By this lever a hand puts 55 N m on a valve's stem, with at most 250 N at mid-grip, and it houses the latch. From the stem's axis and the platform's top: a metal insert 24 mm square (+30 to +61 mm) with a 19 mm spigot to +66.5 under a 24 mm washer, whose edge stands 1.5 mm clear for a cap to snap under; ticks on the platform, 44 to 52 mm out, for a pointer; a lock plate of 33.5 mm radius up to +29, with a 140° gap centred 45° anticlockwise from the side opposite the grip, for a lug giving 90° of swing; a latch sliding 5.8 mm outward, its nose 34 mm wide (+1.5 to +45), its bar 19 mm wide (+30 to +45) with 11 mm wide slots 107 and 170 mm out to hang it by; its spring, pushing outward at 152 mm, +39; and a 24 mm wide trigger on a 4 × 35 mm pin at 201 mm, +47, squeezed by 28°. Reach is limited to 350 mm; 8,000 a year.

With 300 mm of reach, mid-grip is 245 mm out and needs 224 N. I mould the lever in ABS round the insert, as a shell with 3.5 mm walls, open below, so the mould opens along the stem and everything inside hangs from the roof.

The latch's teeth push sideways with about 1.7 kN, so three 4.5 mm bulkheads stand close together beside them, 31, 39 and 47 mm out, with 5 mm corner radii. The innermost is the stiffest; it has 0.4 mm of play where the others have 0.2, so it bears last. A fourth guides the nose's rear, a fifth the bar. Posts through the latch's slots take screws and washers that keep it up, and a ramped blade holds the spring's end.

The lug spans 50°, which leaves 90° in the plate's gap. Pads 18 mm long keep 9 mm of ABS from the pivot pin's centre to their edges. A rib stops the squeezed trigger, and seven shallow grooves mark the grip.

The part in FreeCAD (millimetres):

```python
"""Handle. The stem's axis is z and the grip points to -x; heights count from the pipe's axis, 175 mm below the platform's top."""

import FreeCAD as App
import Part
from FreeCAD import Vector
from math import cos, hypot, radians, sin, tan

RIB_DRAFT = 0.6
PLAY = 0.3
MOULDED_FIT = 0.2
PRESS_FIT = 0.05
BODY_R = 143
PLATFORM_Z = 175
SCREW_PILOT = 3.8
HEAD_Z = 205
HUB_Z0, HUB_Z1, HUB_R0, HUB_R1, BOSS_R, BOSS_Z = 176, 237, 40, 35, 25, 240
REACH, TIP_Z0, TIP_Z1, HEEL_X, HEEL_Z = 300, 209, 235.5, -43, 189
ARM_W, TIP_W, ARM_LEAN, EDGE_R = 46, 24, 7, 2.5
GRIPS, GRIP_X, GRIP_PITCH, GRIP_W, GRIP_DEPTH, GRIP_MARGIN = 7, -209, 12, 6.5, 1.2, 3.5
PIVOT_X = -201
PIVOT_Z = 222
PIN_D = 4
WALL, HANDLE_RIB, GUIDE_RIB, GUIDE_X, GUIDE_Z = 3.5, 2.5, 4, (-80, -181), 212
NOSE_GUIDE_X, NOSE_GUIDE_RIB, FIRST_GUIDE_PLAY, GUIDE_CORNER = (-31, -39, -47), 4.5, 0.4, 5
PAD_L = 4.5 * PIN_D  # the pads round the pivot pin keep over 2 d from its centre to their edges
LUG_R, LUG_Z, LUG_HALF = 22.5, 180, 25  # the stop lug in the hub
POINTER_R, POINTER_H = 3, 6
INSERT_AF, INSERT_H, INSERT_CORNER, SPIGOT_D, SEAT_D, SEAT_H = 24, 31, 3, 19, 22, 1.5
POST_D = 9.5
POST_X = (-107, -170)
WASHER_Z = BOSS_Z + SEAT_H
TRIGGER_W = 24
TRIGGER_EYE_R = 7
BACK_SLOPE = 37
SWING = 28
SQUEEZED_X = -55
NOSE_W = 34
NOSE_X = -89
NOSE_RIB_H = 1.5
BAR_W = 19
BAR_Z0 = 205
BAR_Z1 = 220
SPRING_X = -152
POCKET_SLACK = 1  # the spring's pocket is so much longer than the spring as fitted


def polar(r, angle):
    return r * cos(radians(angle)), r * sin(radians(angle))


def lean(height, angle):
    return height * tan(radians(angle))


def polygon_face(corners):
    return Part.Face(Part.makePolygon(corners + corners[:1]))


def drafted_box(x0, x1, width, z0, z1, grown, y=0):
    """A box of the given size at z0 whose sides have moved out by grown at z1."""
    half = width / 2
    # a wedge narrows along its y, which is turned upright here
    form = Part.makeWedge(
        x0, z0, -half, -half - grown, x0 - grown,
        x1, z1, half, half + grown, x1 + grown,
    )
    return form.rotated(Vector(), Vector(1, 0, 0), 90).translated(Vector(0, y, 0))


def across(points, half):
    """A side view's outline, extruded along y to both sides."""
    return polygon_face([Vector(x, -half, z) for x, z in points]).extrude(Vector(0, 2 * half, 0))


def top_edges(shape):
    return max(shape.Faces, key=lambda f: f.CenterOfMass.z).Edges


def cone(r0, r1, height, z, x=0):
    """An upright cone from z up."""
    # the seam points to the grip, where the arm or a rib covers it
    return Part.makeCone(r0, r1, height, Vector(x, 0, z)).rotated(Vector(x, 0, 0), Vector(0, 0, 1), 180)


def rib(x0, x1, width, z, top=BOSS_Z, y=0):
    """A strip along x, of the given size at z, whose walls lean out on the way up to the top."""
    return drafted_box(x0, x1, width, z, top, lean(top - z, RIB_DRAFT), y)


def wedge(half, lower, upper):
    """A sector about the stem, as high as the lug; lower and upper move its two sides outward at the bottom and the top."""
    tip0, tip1 = [-grown / sin(radians(half)) for grown in (lower, upper)]
    section = [(tip0, LUG_Z), (BODY_R, LUG_Z), (BODY_R, BOSS_Z), (tip1, BOSS_Z)]
    sides = []
    for angle in (-half, half):
        dx, dy = polar(BODY_R, angle)
        face = polygon_face([Vector(x - dx, -dy, z) for x, z in section])
        sides.append(face.extrude(Vector(2 * dx, 2 * dy, 0)))
    return sides[0].common(sides[1])


def pilot_hole(depth, x, z):
    """A cored hole for a tapping screw, from its mouth up."""
    slope = lean(depth / 2, RIB_DRAFT)
    return cone(SCREW_PILOT / 2 + slope, SCREW_PILOT / 2 - slope, depth, z, x)


def arm_bottom(x):
    return HEEL_Z + (TIP_Z0 - HEEL_Z) * (HEEL_X - x) / (REACH + HEEL_X)


def handle_form(inset=0):
    """Hub and arm as one solid, from the platform up; with an inset, what lies that far under the skin."""
    height, low = HUB_Z1 - HUB_Z0 + 2, HUB_Z0 - 1
    spread = lean(HUB_Z1 - low, ARM_LEAN) - inset
    hub = cone(HUB_R0 - inset, HUB_R1 - inset, height, low)
    side = across([
        (inset - REACH - 2, low),
        (2 * HUB_R0, low),
        (2 * HUB_R0, HUB_Z1 + 1 - inset),
        (inset - REACH + 2, TIP_Z1 - inset),
    ], 2 * HUB_R0)

    # the lean is square to the flanks, which converge towards the tip
    length, narrowing = REACH + 20, (ARM_W - TIP_W) / 2
    foot = ARM_W / 2 + spread
    head = foot - lean(height, ARM_LEAN) * hypot(1, narrowing / length)
    section = polygon_face([
        Vector(0, -foot, low),
        Vector(0, foot, low),
        Vector(0, head, low + height),
        Vector(0, -head, low + height),
    ])
    # each extrusion follows one flank
    arm = section.extrude(Vector(-length, narrowing, 0)).common(section.extrude(Vector(-length, -narrowing, 0)))
    form = arm.fuse(hub).common(side).removeSplitter()

    def steep(e):
        return e.BoundBox.ZLength > height / 2

    tip = [e for e in form.Edges if steep(e) and e.CenterOfMass.x < -REACH / 2]
    form = form.makeFillet(2 * EDGE_R - inset / 2, tip)
    neck = [e for e in form.Edges if steep(e) and -HUB_R0 < e.CenterOfMass.x < 0]
    form = form.makeFillet(2 * EDGE_R + inset, neck)
    return form.makeFillet(EDGE_R - inset / 4, top_edges(form))


def under_handle():
    """What lies below the handle's lower edge."""
    rounded = ((HEEL_X + 1, HEEL_Z), (-REACH, TIP_Z0))
    form = across([
        (-2 * REACH, 0),
        (REACH, 0),
        (REACH, HUB_Z0),
        (HEEL_X + 5, HUB_Z0),
        (HEEL_X + 1, HEEL_Z),
        (-REACH, TIP_Z0),
        (-REACH - 2 * EDGE_R, TIP_Z0 + 2 * EDGE_R),
        (-2 * REACH, TIP_Z0 + 2 * EDGE_R),
    ], REACH)
    edges = [e for e in form.Edges if (round(e.CenterOfMass.x), round(e.CenterOfMass.z)) in rounded]
    return form.makeFillet(2 * EDGE_R, edges)


def insert_form():
    """A square block whose spigot reaches up to the washer, so that the bolt clamps metal only"""
    spigot = Part.makeCylinder(SPIGOT_D / 2, INSERT_H, Vector(0, 0, WASHER_Z - INSERT_H))
    block = Part.makeBox(INSERT_AF, INSERT_AF, INSERT_H, Vector(-INSERT_AF / 2, -INSERT_AF / 2, HEAD_Z))
    upright = [e for e in block.Edges if e.BoundBox.ZLength > INSERT_H / 2]
    return block.makeFillet(INSERT_CORNER, upright).fuse(spigot)


def between_guides(beside=0, above=0):
    """The nose's section, with leaning sides and round upper corners; with play, its way through the handle's guides."""
    length = NOSE_RIB_H - NOSE_X
    top = BAR_Z1 + above
    form = drafted_box(
        -length, 0, NOSE_W + 2 * beside, PLATFORM_Z, top, -lean(top - PLATFORM_Z, RIB_DRAFT)
    )
    corners = [e for e in top_edges(form) if e.BoundBox.XLength > length / 2]
    return form.makeFillet(GUIDE_CORNER, corners)


def stop_lug():
    """A box on the hub's wall that swings in the lock plate's gap."""
    height = BOSS_Z - LUG_Z
    grown = lean(height, RIB_DRAFT)
    pocket = wedge(LUG_HALF, -GUIDE_RIB, -GUIDE_RIB - grown).cut(
        cone(LUG_R + GUIDE_RIB, LUG_R + GUIDE_RIB + grown, height, LUG_Z)
    )
    beside = lean(LUG_Z - PLATFORM_Z, RIB_DRAFT)
    return (
        wedge(LUG_HALF, beside, beside + grown)
        .common(cone(HUB_R0, HUB_R0 + grown, height, LUG_Z))
        .cut(cone(LUG_R, LUG_R - grown, height, LUG_Z))
        .cut(pocket)
    )


def socket_form():
    """A square block with round corners, whose walls lean out on the way up."""
    height = BOSS_Z - HEAD_Z
    grown = lean(height, RIB_DRAFT)
    flat = INSERT_AF / 2 - INSERT_CORNER
    corner = INSERT_CORNER + WALL
    reach = flat + corner
    bar = across([
        (-reach, HEAD_Z),
        (reach, HEAD_Z),
        (reach + grown, BOSS_Z),
        (-reach - grown, BOSS_Z),
    ], flat)
    quarter = Part.makeCone(
        corner, corner + grown, height, Vector(flat, flat, HEAD_Z), Vector(0, 0, 1), 90
    )
    parts = [bar.rotated(Vector(), Vector(0, 0, 1), 90)]
    parts += [quarter.rotated(Vector(), Vector(0, 0, 1), angle) for angle in (0, 90, 180, 270)]
    return bar.multiFuse(parts).removeSplitter()


def handle_ribs():
    """All that hangs from the handle's roof"""
    squeezed_z = TRIGGER_EYE_R / cos(radians(BACK_SLOPE - SWING)) + lean(SQUEEZED_X, BACK_SLOPE - SWING)

    notch_top = BAR_Z1 + PLAY
    notch = drafted_box(
        PIVOT_X, NOSE_X, BAR_W + 2 * MOULDED_FIT, BAR_Z0, notch_top, -lean(notch_top - BAR_Z0, RIB_DRAFT)
    )
    ribs = []
    for x in GUIDE_X:
        guide = rib(x - GUIDE_RIB / 2, x + GUIDE_RIB / 2, 2 * HUB_R0, GUIDE_Z)
        ribs.append(guide.cut(between_guides(MOULDED_FIT, PLAY)).cut(notch))

    # five bulkheads guide the latch. Three share the load of its teeth: the stiffest, above the lock plate, has more play and bears last
    for x, z, play in zip(NOSE_GUIDE_X, (HEAD_Z, HUB_Z0 - 1, HEAD_Z), (FIRST_GUIDE_PLAY, MOULDED_FIT, MOULDED_FIT)):
        bulkhead = rib(x - NOSE_GUIDE_RIB / 2, x + NOSE_GUIDE_RIB / 2, 2 * HUB_R0, z)
        ribs.append(bulkhead.cut(between_guides(play, PLAY)))

    ribs.append(stop_lug())

    # socket round the insert, with spokes to the lug and to the hub's wall
    ribs.append(socket_form())
    ribs.append(rib(0, LUG_R + 1, WALL, HEAD_Z))
    ribs.append(rib(-WALL / 2, WALL / 2, 2 * HUB_R0, HEAD_Z))

    # spine, which keeps the spring in the latch, and two ribs beside it that brace the socket
    ribs.append(rib(GUIDE_X[1], -INSERT_AF / 2, HANDLE_RIB, BAR_Z1 + PLAY))
    for y in (-(INSERT_AF - WALL) / 2, (INSERT_AF - WALL) / 2):
        ribs.append(rib(GUIDE_X[0], -INSERT_AF / 2, HANDLE_RIB, BAR_Z1 + PLAY, y=y))

    # a blade whose ramp takes the spring over from its pocket in the latch, and two posts that pass through the latch's slots
    blade = rib(POST_X[1], SPRING_X - lean(BAR_Z1 - BAR_Z0, RIB_DRAFT), GUIDE_RIB, BAR_Z0)
    bottom = min(blade.Faces, key=lambda f: f.CenterOfMass.z)
    ramp = max(bottom.Edges, key=lambda e: e.CenterOfMass.x)
    ribs.append(blade.makeChamfer(2 * POCKET_SLACK, [ramp]))
    post_h = BOSS_Z - BAR_Z0 + PLAY
    for x in POST_X:
        ribs.append(cone(POST_D / 2, POST_D / 2 + lean(post_h, RIB_DRAFT), post_h, BAR_Z0 - PLAY, x))

    # pads for the pivot pin on both sides of the trigger, and the stop for the squeezed trigger
    pad_y = (TRIGGER_W + 3 * PLAY + TIP_W) / 2
    for y in (-pad_y, pad_y):
        ribs.append(rib(PIVOT_X - PAD_L / 2, PIVOT_X + PAD_L / 2, TIP_W, PIVOT_Z - PAD_L / 2, y=y))
    ribs.append(rib(PIVOT_X + SQUEEZED_X - HANDLE_RIB, PIVOT_X + SQUEEZED_X, ARM_W, PIVOT_Z + squeezed_z))
    return ribs[0].multiFuse(ribs[1:]).removeSplitter()


def handle_room():
    """The hollow in the handle."""
    room = (
        handle_form(WALL)
        .fuse(cone(BOSS_R - WALL + 1, BOSS_R - WALL + 0.5, 2 * WALL, HEAD_Z + INSERT_H - 2 * WALL))
        .cut(handle_ribs())
    )
    for x in POST_X:
        room = room.fuse(pilot_hole(TIP_Z1 - BAR_Z0 - 1, x, BAR_Z0 - PLAY))
    return room


boss_h = BOSS_Z - HUB_Z1 + 1
handle = handle_form().fuse(cone(BOSS_R + PLAY, BOSS_R, boss_h, BOSS_Z - boss_h))
handle = handle.makeFillet(1, top_edges(handle))
# lifts the washer, for the cap to snap under it
handle = handle.fuse(Part.makeCylinder(SEAT_D / 2, SEAT_H, Vector(0, 0, BOSS_Z)))
# pointer for the platform's ticks
handle = handle.fuse(cone(POINTER_R, POINTER_R / 6, POINTER_H, HUB_Z0 - 1, HUB_R0 - 1))

# grip grooves, over the top and down both sides
core = handle_form(GRIP_DEPTH)
for k in range(GRIPS):
    x = GRIP_X - k * GRIP_PITCH
    z = arm_bottom(x) + GRIP_MARGIN
    groove = rib(x - GRIP_W / 2, x + GRIP_W / 2, 2 * ARM_W, z, top=z + HUB_Z1 - HEEL_Z)
    handle = handle.cut(groove.cut(core))

handle = handle.cut(handle_room()).cut(under_handle()).cut(insert_form())
pin = Part.makeCylinder(
    (PIN_D - PRESS_FIT) / 2, 2 * ARM_W, Vector(PIVOT_X, -ARM_W, PIVOT_Z), Vector(0, 1, 0)
)
handle = handle.cut(pin)

result = handle.removeSplitter()
Part.show(result)
```
